- Three of these anchor the cable bundle inside a robot arm, beside its moving joints; 4,500 a year.
- Each seat is flat, with two M4 threads 26 mm apart and 8 mm deep. Take the midpoint between them as datum.
- The bundle, 14.6 mm thick, passes over the datum at right angles to the line of the threads. It must be strapped 18 mm beyond that line.
- The seats end 7 to 8.5 mm beyond the line. Past that there is open space under the bundle.
- The bundle twists and pulls as the joint turns; allow 50 N in any direction.
- The strap must not creep off, and no edge may cut it.
- Indoors, with some grease about.

The strap has to pass right round something, and the seats stop 7 to 8.5 mm past the screws. A flat plate with a tongue reaching out over the open space does this without a bend.

It is laser cut from 1.9 mm S355, tumbled to take off sharp edges, and zinc plated. The foot is 34.6 mm wide and holds two 4.5 mm holes. It narrows 7 mm past the screws, where the shortest seat ends, to a tongue 11 mm wide. The last 4 mm widen to 18 mm, which leaves a 3.5 mm shoulder on each side to stop the strap.

A 50 N lift at the strap acts 11 mm from the tongue's root: 550 / (11 × 1.9² / 6) = 83 MPa, far below the steel's 355. The bundle lies flat on the plate between the two screw heads. With M4 button heads of 7.6 mm it has 1.9 mm to spare on each side.

The model, in CadQuery:

```python
"""Tie plate."""

import cadquery as cq

CLEAR = {2.5: 2.9, 3: 3.4, 4: 4.5, 5: 5.5, 6: 6.6}
STEEL_SHEET = 1.9
TONGUE = 11

TIE_SCREWS, TIE_REACH = [(-13, 0), (13, 0)], 18


def tie_flat(holes, screw, length, root=7):
    """A foot, and a tongue with a head that keeps a cable tie from slipping off."""
    wide, heel = (holes[1][0] + 4.3, -5) if screw == 4 else (8.6, -2.3)
    foot = (
        cq.Workplane("XY")
        .center(0, (heel + root) / 2)
        .rect(2 * wide, root - heel)
        .extrude(STEEL_SHEET)
        .edges("|Z and <Y")
        .fillet(3)
        .edges("|Z and >Y")
        .fillet(2)
    )
    head = (
        cq.Workplane("XY")
        .center(0, length - 2)
        .rect(18, 4)
        .extrude(STEEL_SHEET)
        .edges("|Z")
        .fillet(1.5)
    )
    tongue = (
        cq.Workplane("XY")
        .center(0, (length - 2) / 2)
        .rect(TONGUE, length - 2)
        .extrude(STEEL_SHEET)
    )
    inner_corners = cq.selectors.BoxSelector(
        (-TONGUE / 2 - 0.5, root - 0.5, -1),
        (TONGUE / 2 + 0.5, length - 3.5, STEEL_SHEET + 1),
    )
    plate = foot.union(tongue).union(head).edges("|Z").edges(inner_corners).fillet(1)
    screw_holes = (
        cq.Workplane("XY").pushPoints(holes).circle(CLEAR[screw] / 2).extrude(STEEL_SHEET)
    )
    return plate.cut(screw_holes)


def tie_plate():
    return tie_flat(TIE_SCREWS, 4, TIE_REACH + 8)


result = tie_plate()
```
